We take the bottom plate off a micro servo to save length, so its motor and wiring need a new cover. It also has to clamp the servo into its housing. Eight a year.

Datum: the case's open bottom, with x from the output axis toward the motor and heights outward.

- Case 23 × 12, from x = −6 to 17.
- Motor at x = 11: 9 mm round to height 5, then 5 mm round to 6.5.
- Circuit board, 7 × 7, at x = 1.5, to height 1.5.
- Screw holes at x = −4.5 and 15.5, y = ±4.5, for 1.2 mm tapping screws that bite from 11 to 16.7 mm inside the case. Stock lengths are 18 and 22 mm.
- The lead leaves straight outward at x = −0.5; its plug is 5.5 × 3.2 mm.
- A soft ring, 27 × 16 outside and 1 mm thick, lies round the case with its free face 0.6 mm behind the datum. The cover must press on it with about 75 N, which squeezes it by 0.2 mm.

Nothing may stand out more than 12 mm.

The cover must bear on the servo and on the soft ring at once. Four posts, 5.2 mm round, press on the case at its screws, and a skirt 0.8 mm deep goes round the case to squeeze the ring. The screws share the 75 N, about 19 N each.

Only the motor is tall, so the plate is 4 mm thick and a hump over the motor rises to 8.5. A well 9.4 mm across and 7 deep leaves 0.2 mm round the motor and 0.5 beyond its end. Elsewhere the hollow is 2.3 mm deep, which clears the circuit board by 0.8.

The screw heads are sunk 1 mm. Under the plate the 18 mm screws bite 4 mm, and under the hump the 22 mm ones bite 3.5.

The plug's diagonal is 6.4 mm, so the lead hole is 6.6, with its edge broken to spare the wires. At eight a year I print it in resin, hollow side up, which keeps the joint face clean.

The model, in CadQuery:

```python
"""Finger cover. Origin in the face that bears on the servo, Z outward."""

import cadquery as cq

CASE_L = 23
CASE_W = 12
CASE_NOSE = 6
MOTOR_X = 11
CASE_SCREWS = [(x, y) for x in (-4.5, 15.5) for y in (-4.5, 4.5)]
CASE_X = CASE_L / 2 - CASE_NOSE
FIT = 0.15
LEAD_IN = 0.4
M12_CLEAR = 1.4
M12_HEAD = 3
BOX_L, BOX_W, BOX_R = 27, 16, 0.6
COVER_T, COVER_R, HUMP_X, HUMP_T, HUMP_R, HUMP_NOSE_R = 4, 1, 5, 8.5, 2, 5
COVER_ROOF, COVER_POST_D, COVER_SINK, WELL_D, WELL_H = 1.7, 5.2, 1, 9.4, 7  # inside the covers
LEAD_X, LEAD_HOLE_D = -0.5, 6.6  # the hole passes the lead's plug
SKIRT_H = 0.8
BOX_END = CASE_X + BOX_L / 2


def cover_room(depth):
    """The hollow of a cover, between its four screw posts."""
    posts = cq.Workplane("XY").pushPoints(CASE_SCREWS).circle(COVER_POST_D / 2).extrude(depth)
    return cq.Workplane("XY").center(CASE_X, 0).rect(CASE_L, CASE_W).extrude(depth).cut(posts)


# Plate with its skirt round the servo's case
skirt_plane = cq.Workplane("XY", origin=(CASE_X, 0, -SKIRT_H))
case = (
    skirt_plane.rect(CASE_L + 2 * FIT, CASE_W + 2 * FIT)
    .extrude(SKIRT_H)
    .edges("|Z")
    .fillet(BOX_R)
)
cover = (
    skirt_plane.rect(BOX_L, BOX_W)
    .extrude(SKIRT_H + COVER_T)
    .edges("|Z")
    .fillet(COVER_R)
    .cut(case)
)

# Hump over the motor
hump = (
    cq.Workplane("XY", origin=((HUMP_X + BOX_END) / 2, 0, COVER_T))
    .rect(BOX_END - HUMP_X, BOX_W)
    .extrude(HUMP_T - COVER_T)
    .edges("|Z and <X")
    .fillet(HUMP_NOSE_R)
    .edges("|Z and >X")
    .fillet(HUMP_R)
    .faces(">Z")
    .edges()
    .fillet(BOX_R)
)

well = cq.Workplane("XY").center(MOTOR_X, 0).circle(WELL_D / 2).extrude(WELL_H)
cover = cover.union(hump).cut(cover_room(COVER_T - COVER_ROOF)).cut(well)

plate_top = cq.Workplane("XY", origin=(0, 0, COVER_T))
hump_top = cq.Workplane("XY", origin=(0, 0, HUMP_T))
result = (
    cover.copyWorkplane(plate_top)
    .pushPoints([(LEAD_X, 0)])
    .cskHole(LEAD_HOLE_D, LEAD_HOLE_D + 2 * LEAD_IN, 82)
    .copyWorkplane(plate_top)
    .pushPoints([(x, y) for x, y in CASE_SCREWS if x < HUMP_X])
    .cboreHole(M12_CLEAR, M12_HEAD, COVER_SINK)
    .copyWorkplane(hump_top)
    .pushPoints([(x, y) for x, y in CASE_SCREWS if x > HUMP_X])
    .cboreHole(M12_CLEAR, M12_HEAD, COVER_SINK)
)
```
